- Stiffens the free upper edge of a track beam's tail, which reaches back under the sprocket to hold the rear roller.
- Mates with the tail's outer wall: 8 mm steel plate, about 82 mm deep at its narrowest.
- Datum: the rear end of that edge. It runs forward and down at 17 degrees for 135 mm, then into a hollow of 100 mm radius that rises again.
- Load: in a spot turn the ground pushes the roller sideways with about 1.9 kN, shared by the inner and outer walls.
- The track's outer edge is 18 mm outside the wall, and nothing may stand out past it.
- Mud and stones. One on each track beam, 300 a year.

Sideways, an 8 mm wall is the weak direction, so the material belongs out from its face. A strip 17 mm wide and 5 mm thick, welded on edge-wise, raises the narrowest section's sideways stiffness about fivefold. It ends 1 mm inside the track's edge.

The strip follows the wall's upper edge, where it also helps the tail in vertical bending. It runs straight down the slope, then turns up through about 34 degrees into the hollow. A single bend of 45 mm radius keeps it within a few millimetres of the curved edge, which is close enough for a weld on the wall's face.

S235 suits the wall it joins. The blank is a plain laser-cut rectangle with one bend, and the same piece serves both sides of the machine.

CAD program (FreeCAD, mm):

```python
"""Beam lip, drawn where it sits along the machine: x runs rearward, z up from the ground.
The datum, the rear end of the wall's upper edge, is at x = 446, z = 205; y = 0 is the middle of the strip's width."""

import math
import FreeCAD as App
import Part
from FreeCAD import Vector

t = 5
radius = 45  # inside the bend
half = 8.5  # half the strip's width

# The upper side of the sheet, before the bend is rounded
rear = Vector(444, -half, 204)
fold = Vector(288, -half, 157)
front = Vector(246, -half, 170)

back = (rear - fold).normalize()
ahead = (front - fold).normalize()
angle = math.pi - back.getAngle(ahead)
cut = radius * math.tan(angle / 2)

# The bend, with its centre above the sheet
start = fold + back * cut
end = fold + ahead * cut
centre = fold + (back + ahead).normalize() * (radius / math.cos(angle / 2))
n_start = (start - centre).normalize()
n_middle = (fold - centre).normalize()
n_end = (end - centre).normalize()

# Side view, with the metal below the upper side
upper_arc = Part.Arc(start, centre + n_middle * radius, end)
lower_arc = Part.Arc(end + n_end * t, centre + n_middle * (radius + t), start + n_start * t)
profile = Part.Wire([
    Part.LineSegment(rear, start).toShape(),
    upper_arc.toShape(),
    Part.LineSegment(end, front).toShape(),
    Part.LineSegment(front, front + n_end * t).toShape(),
    Part.LineSegment(front + n_end * t, end + n_end * t).toShape(),
    lower_arc.toShape(),
    Part.LineSegment(start + n_start * t, rear + n_start * t).toShape(),
    Part.LineSegment(rear + n_start * t, rear).toShape(),
])

result = Part.Face(profile).extrude(Vector(0, 2 * half, 0))
Part.show(result)
```
